- Carries hot glue and a valve needle from a gun's body to its outlet, through openings of 30 mm.
- Datum: front face of the body, y rearward. The tube's front end lies at y -142.
- Body: 20.2 mm socket to y 2, M16x1 thread to y 22, smooth 14 mm bore from y 24 to 32.
- Valve seat, inserted from the front: M14x1 thread 8 mm long, then a 12 mm sealed shank that stops on a floor 25.3 mm inside the tube.
- Outlet tip: an 18 mm flange clamped on the front end by an M20x1 union nut.
- Needle: 4 mm, on the axis. Its guide, 9 mm in diameter and 6 mm long, is pressed in from the rear to y -18.3.
- Loads: 315 bar; 200 N sideways at y -173.
- It is screwed in with 25 N m. 400 are needed a year.

The M20x1 nut sets the outside: 20 mm ground bar in 303 stainless needs no turning between its ends. The knock bends the tube hardest in the thread relief by the shoulder, 14.4 mm outside and 9.2 mm inside: 200 N x 177 mm / 244 mm³ = 145 MPa, below the steel's yield of about 240 MPa. Pressure and tightening add tension there, so a test must confirm it.

The bore is 8 mm, which leaves 2 mm round the needle for glue. At 173.7 mm the tube is 22 bores long, so I drill from both ends. From the rear the hole is 9.2 mm for 44 mm and only then 9 mm, so the guide slides freely and is pressed over its last 6 mm alone.

A smooth pilot behind the M16 thread carries the O-ring and keeps the thread dry. The wall under that groove is 1.2 mm, the thinnest here, and sees about 138 MPa at 315 bar. Two milled flats, 17 mm across and 20 mm long, take the spanner.

CAD program (CadQuery, mm):

```python
"""Nozzle tube.

z runs rearward along its axis from its front end, so z = 0 lies at y -142 from the body's front face.
"""

import cadquery as cq

ROOT_THREAD = (16, 1)
SEAT_THREAD = (14, 1)
GROOVE_W = 2
GROOVE_DEPTH = 1.2
SLIP = 0.04  # off the shaft in a sliding fit
END_PLAY = 0.3  # left free at one end of what is trapped in a bore (in front of the seat, behind the tube), so that the joint faces close first
LEAD_IN = 0.5
BODY = 65
EDGE = 0.4
WET_D = 8
SOCKET_DEPTH = 2
PILOT_D = 14
PILOT_DEPTH = 32
REACH = 173
TIP_SHOWN = 23
FLANGE_L = 3
NUT_WALL = 5
TUBE_D = 20
FLATS_AF = 17
FLATS_Y = -46
FLATS_L = 20
ROOT_L = 18
ROOT_RELIEF_D = 14.4
NOSE_BORE = 12
NOSE_TAPPED = 9.5
NOSE_DRILLED = 12
SEAT_L = 25
GUIDE_D = 9
GUIDE_L = 6
GUIDE_WAY = 9.2
MID_GUIDE_DEPTH = 50
NUT_Y = TIP_SHOWN - REACH
TUBE_Y = NUT_Y + NUT_WALL + FLANGE_L
NOSE_DEPTH = END_PLAY + SEAT_L
TUBE_SHOULDER = SOCKET_DEPTH - TUBE_Y
TUBE_L = PILOT_DEPTH - END_PLAY - TUBE_Y
PILOT_GROOVE = TUBE_L - 3


def tap_drill(thread):
    return round(thread[0] - thread[1], 1)


def turned(points):
    """A turned piece from its outline (radius, z)."""
    return cq.Workplane("XZ").polyline(points).close().revolve(360, (0, 0, 0), (0, 1, 0))


def groove(z, root_d, width=GROOVE_W):
    """The ring to cut for a groove round a turned piece."""
    return cq.Workplane("XY", origin=(0, 0, z - width / 2)).circle(BODY).circle(root_d / 2).extrude(width)


def shaft_r(d):
    return (d - SLIP) / 2


def ring_root(bore):
    """The groove's root diameter for an O-ring that seals in that bore."""
    return bore - 2 * GROOVE_DEPTH


ROOT_END = TUBE_SHOULDER + ROOT_L
TUBE_FRONT = [(TUBE_D / 2 - 0.8, 0), (TUBE_D / 2, 0.8)]
TUBE_ROOT = [(TUBE_D / 2, TUBE_SHOULDER - 0.3), (TUBE_D / 2 - 0.3, TUBE_SHOULDER), (ROOT_THREAD[0] / 2, TUBE_SHOULDER), (ROOT_THREAD[0] / 2, ROOT_END - 0.8),
             (ROOT_THREAD[0] / 2 - 0.8, ROOT_END), (shaft_r(PILOT_D), ROOT_END), (shaft_r(PILOT_D), TUBE_L - LEAD_IN), (shaft_r(PILOT_D) - LEAD_IN, TUBE_L)]

# The seat screws in at the nose, and a guide is pressed in from the root
NOSE_HOLE = [(SEAT_THREAD[0] / 2 + 0.2, 0), (SEAT_THREAD[0] / 2, 0.2), (SEAT_THREAD[0] / 2, NOSE_TAPPED),
             (tap_drill(SEAT_THREAD) / 2, NOSE_TAPPED), (tap_drill(SEAT_THREAD) / 2, NOSE_DRILLED),
             (NOSE_BORE / 2, NOSE_DRILLED + LEAD_IN), (NOSE_BORE / 2, NOSE_DEPTH), (WET_D / 2, NOSE_DEPTH)]
GUIDE_END = TUBE_L - MID_GUIDE_DEPTH
MID_GUIDE_HOLE = [(WET_D / 2, GUIDE_END - 0.5), (GUIDE_D / 2 - 0.25, GUIDE_END - 0.5), (GUIDE_D / 2 - 0.25, GUIDE_END),
                  (GUIDE_D / 2, GUIDE_END), (GUIDE_D / 2, GUIDE_END + GUIDE_L), (GUIDE_WAY / 2, GUIDE_END + GUIDE_L),
                  (GUIDE_WAY / 2, TUBE_L - EDGE), (GUIDE_WAY / 2 + EDGE, TUBE_L)]

# Spanner flats
flats = (
    cq.Workplane("XY", origin=(0, 0, FLATS_Y - TUBE_Y))
    .pushPoints([((FLATS_AF + TUBE_D) / 2, 0), (-(FLATS_AF + TUBE_D) / 2, 0)])
    .rect(TUBE_D, TUBE_D)
    .extrude(FLATS_L)
)

result = (
    turned([(0, 0), *TUBE_FRONT, *TUBE_ROOT, (0, TUBE_L)])
    .cut(groove(TUBE_SHOULDER + GROOVE_W / 2, ROOT_RELIEF_D))
    .cut(groove(PILOT_GROOVE, ring_root(PILOT_D)))
    .cut(turned([(0, 0), *NOSE_HOLE, *MID_GUIDE_HOLE, (0, TUBE_L)]))
    .cut(flats)
)
```
